Inside a buoy's plastic tube, a frame carries the circuit board, transmitter and compass. Batteries hang beneath it, and it hangs from the tube's cap.

Datum: the tube's axis at the frame's foot, x sideways, y to the back.
- All must pass a 152 mm bore.
- Foot: one M8 rod on the axis pulls with 235 N (12 kg of batteries, doubled by the ship's roll).
- Top, 350 mm up: M5 screws at x = ±28, y = −20 and 14; an M10 aerial on the axis, which needs a metal ground under it.
- In front, M3 holes: board at x = ±37, heights 50 and 190; compass at x = −19, height 278, and x = 19, height 322.
- Behind: transmitter 76 wide, 120 high, 28 deep; M3 at x = 30, height 70, and x = −30, height 170.
- The compass must not be disturbed.
- Dry air. 12 a year.

The aerial wants metal under it and the compass wants nothing magnetic, so the frame is aluminium: 3 mm 5052-H32, which bends without cracking. One laser-cut blank with four folded edges makes it.

The back panel is 108 mm wide, with its rear face 30 mm behind the axis. The 28 mm transmitter behind it then reaches a radius of √(58² + 38²) = 69 mm, inside the bore's 76. The front keeps the rest of the room for board and compass.

Top and foot are folded 60 mm deep, so that rod, screws and aerial meet them on and round the axis. The pull therefore acts 28.5 mm in front of the panel and bends it with 6.7 N m. A flat sheet would bow 6 mm over its height. The long edges are folded 20 mm, which makes the panel some forty times stiffer, and the bow about 0.15 mm.

The corners are left open by 10 mm, so each fold is free.

The model, in build123d:

```python
"""Rack chassis. An upright tray: its sides keep it from bowing under the packs, and its top is the aerial's ground."""

from build123d import *

CLEAR = {3: 3.4, 4: 4.5, 5: 5.5, 6: 6.6, 8: 9, 12: 13.5}  # ISO 273 clearance holes
CHASSIS_W, CHASSIS_H, CHASSIS_T, CHASSIS_BEND, CHASSIS_HALF, CHASSIS_SIDE = 108, 350, 3, 4, 30, 20
PILLARS = [(x, y) for x in (-28, 28) for y in (-20, 14)]
AERIAL_THREAD = 10
LOGGER_W, LOGGER_H, LOGGER_AT = 84, 150, 120
LOGGER_HOLES = [(x * (LOGGER_W / 2 - 5), y * (LOGGER_H / 2 - 5)) for x in (-1, 1) for y in (-1, 1)]
RADIO_AT = 120
RADIO_HOLES = ((-30, -50), (30, 50))
COMPASS_AT = 300
COMPASS_HOLES = ((-19, -22), (19, 22))


def bent_section(points, thickness, radius, plane):
    """The edge of a bent strip whose middle runs through points; radius is the bends' inside."""
    with BuildSketch(plane) as section:
        with BuildLine():
            FilletPolyline(*points, radius=radius + thickness / 2)
        trace(line_width=thickness)
    return section.sketch


def tray(left, right, half, height, thickness, radius, notches, holes, ends=None):
    """A sheet with its four edges folded down, top at z = 0; notches: the open corners at left and right; ends: their height, if it differs."""
    reach = radius + thickness
    corners = [(left, -half), (right, -half), (right, half), (left, half)]
    cuts = [notches[0], notches[1], notches[1], notches[0]]
    edges = [[(reach + 1, -thickness / 2), (thickness / 2, -thickness / 2), (thickness / 2, -tall)] for tall in (height, ends or height)]
    with BuildPart() as part:
        with BuildSketch():
            with Locations(((left + right) / 2, 0)):
                Rectangle(right - left - 2 * reach - 2, 2 * half - 2 * reach - 2)
            for corner, cut in zip(corners, cuts):
                with Locations(corner):
                    Rectangle(2 * cut, 2 * cut, mode=Mode.SUBTRACT)
            for x, y, d in holes:
                with Locations((x, y)):
                    Circle(d / 2, mode=Mode.SUBTRACT)
        extrude(amount=-thickness)
        for k in range(4):
            start, run = Vector(corners[k]), Vector(corners[k - 3]) - Vector(corners[k])
            way = run.normalized()
            across = Plane(start + way * cuts[k], x_dir=Vector(0, 0, 1).cross(way), z_dir=way)
            extrude(bent_section(edges[k % 2], thickness, radius, across), run.length - cuts[k] - cuts[k - 3], dir=way)
    return part.part


def on_chassis(height):
    """On the chassis' inner face, z toward the tube's axis."""
    return Pos(0, CHASSIS_HALF - CHASSIS_T, height) * Rot(90, 0, 0)


def behind_chassis(height):
    """On the chassis' outer face, z toward the tube's wall."""
    return on_chassis(height) * Rot(0, 180, 0) * Pos(0, 0, CHASSIS_T)


CHASSIS_HOLES = [face * Pos(*hole) for face, holes in ((on_chassis(LOGGER_AT), LOGGER_HOLES), (on_chassis(COMPASS_AT), COMPASS_HOLES),
                                                       (behind_chassis(RADIO_AT), RADIO_HOLES)) for hole in holes]

notch = CHASSIS_BEND + 2 * CHASSIS_T
with BuildPart() as part:
    with Locations(Plane((0, CHASSIS_HALF, 0), x_dir=(0, 0, 1), z_dir=(0, 1, 0)).location):
        add(tray(0, CHASSIS_H, CHASSIS_W / 2, CHASSIS_SIDE, CHASSIS_T, CHASSIS_BEND, (notch, notch), [], ends=2 * CHASSIS_HALF))
    Cylinder(CLEAR[8] / 2, 4 * CHASSIS_T, mode=Mode.SUBTRACT)
    with Locations((0, 0, CHASSIS_H)):
        Cylinder(AERIAL_THREAD / 2 + 0.25, 4 * CHASSIS_T, mode=Mode.SUBTRACT)
        with Locations(*PILLARS):
            Cylinder(CLEAR[5] / 2, 4 * CHASSIS_T, mode=Mode.SUBTRACT)
    with Locations(*CHASSIS_HOLES):
        Cylinder(CLEAR[3] / 2, 4 * CHASSIS_T, mode=Mode.SUBTRACT)

result = part.part
```
